We need the lengthwise beam under the top of a massage bed. It carries the head end, which hangs out past the last supports. Measure lengths from the middle of the foot-side cross beam.

- Above: a flat 8 mm top plate, welded to it.
- From both sides: cross beams 80 wide and 40 high, at 0, 323 and 814, directly under the plate.
- Below: a 40 mm square hanger at 1,263, for a forearm rest loaded with 800 N at 1,576.
- The client's 2,000 N is spread over 1,916 mm of mattress, which ends at 1,542.
- At 933 the beam leaves the cabinet through an opening 130 wide that reaches 43 below the plate. Two 4 mm leads pass there too, 53 either side of the middle.
- In both ends: ribbed rubber plugs, pushed in after coating.

Indoor use, 150 a year.

The worst section is at the head-side face of the last cross beam, at 854. The forearm rest gives 800 × 722 = 578 N m there. The 688 mm of mattress beyond it carries 718 N and adds 247, so the beam must take 825 N m.

An S235 box section, 80 × 40 × 5, laid flat, has about 12.3 cm³ and sees 67 MPa, well under 235. Laid flat, it is as high as the cross beams, so all lie against the top plate and weld in one plane. It also passes the opening with room for the leads.

It is sawn to 1,328 mm. It starts flush with the outer edge of the first cross beam and ends 5 mm past the hanger, which leaves room for that weld. A standard section needs only a saw cut and one drilled 6 mm vent hole. It is powder coated with the welded frame.

The model, in build123d:

```python
"""Spine. Its z runs toward the head from the beam's foot end, so the brief's datum is at z = 40; x runs across the bed and y down."""

from collections import namedtuple
from build123d import *

SEAMS = (-408, -85, 406)  # middles of the three cross beams, from the bed's own zero
POST_W, POST_D, POST_WALL = 80, 40, 5  # box section of posts and beams
BEAM_FROM, BEAM_TO = SEAMS[0] - POST_W / 2, 880
Bore = namedtuple("Bore", "at along d depth through tap sink bore ream pitch", defaults=(True, False, 0, None, False, None))


def frame(origin, z, x=None):
    return Plane(origin=origin, z_dir=z, x_dir=x).location


def pilot(hole):
    """Diameter and full-diameter depth of the drill that opens a hole."""
    if hole.tap:
        return round(hole.d - hole.pitch + 0.001, 2 if hole.d < 4 else 1), hole.depth + (0 if hole.through else 2 * hole.pitch)
    if hole.ream:
        return round(hole.d - 0.2, 1), hole.depth + (0 if hole.through else 1)
    return hole.d, hole.depth


def drills(holes):
    """What the drills, taps and countersinks take away."""
    cuts = []
    for hole in holes:
        d, depth = pilot(hole)
        wall = [(hole.d / 2, -1)]
        if hole.sink:
            wall = [(hole.sink / 2, -1), (hole.sink / 2, 0), (hole.d / 2, (hole.sink - hole.d) / 2)]
        if hole.bore:
            wall = [(hole.bore[0] / 2, -1), (hole.bore[0] / 2, hole.bore[1]), (hole.d / 2, hole.bore[1])]
        if hole.through:
            wall += [(hole.d / 2, depth + 0.6), (0, depth + 0.6)]
        else:
            wall += [(hole.d / 2, hole.depth), (d / 2, hole.depth)][:2 * (hole.tap or hole.ream)] + [(d / 2, depth), (0, depth + 0.3 * d)]
        profile = Face(Wire.make_polygon([(r, 0, z) for r, z in [(0, -1), *wall]]))
        cuts.append(Solid.revolve(profile, 360, Axis.Z).moved(frame(hole.at, hole.along)))
    return cuts


Section = namedtuple("Section", "w h wall length holes", defaults=((),))  # box section along z, from 0


def vent(box_w, wall, z):
    return Bore((-box_w / 2, 0, z), (1, 0, 0), 6, wall)


def spine():
    return Section(POST_W, POST_D, POST_WALL, BEAM_TO - BEAM_FROM, [vent(POST_W, POST_WALL, 140)])


box = spine()

with BuildPart() as piece:
    with BuildSketch():
        RectangleRounded(box.w, box.h, 2 * box.wall or 1)
        if box.wall:
            RectangleRounded(box.w - 2 * box.wall, box.h - 2 * box.wall, box.wall, mode=Mode.SUBTRACT)
    extrude(amount=box.length)
    add(drills(box.holes), mode=Mode.SUBTRACT)

result = piece.part
```
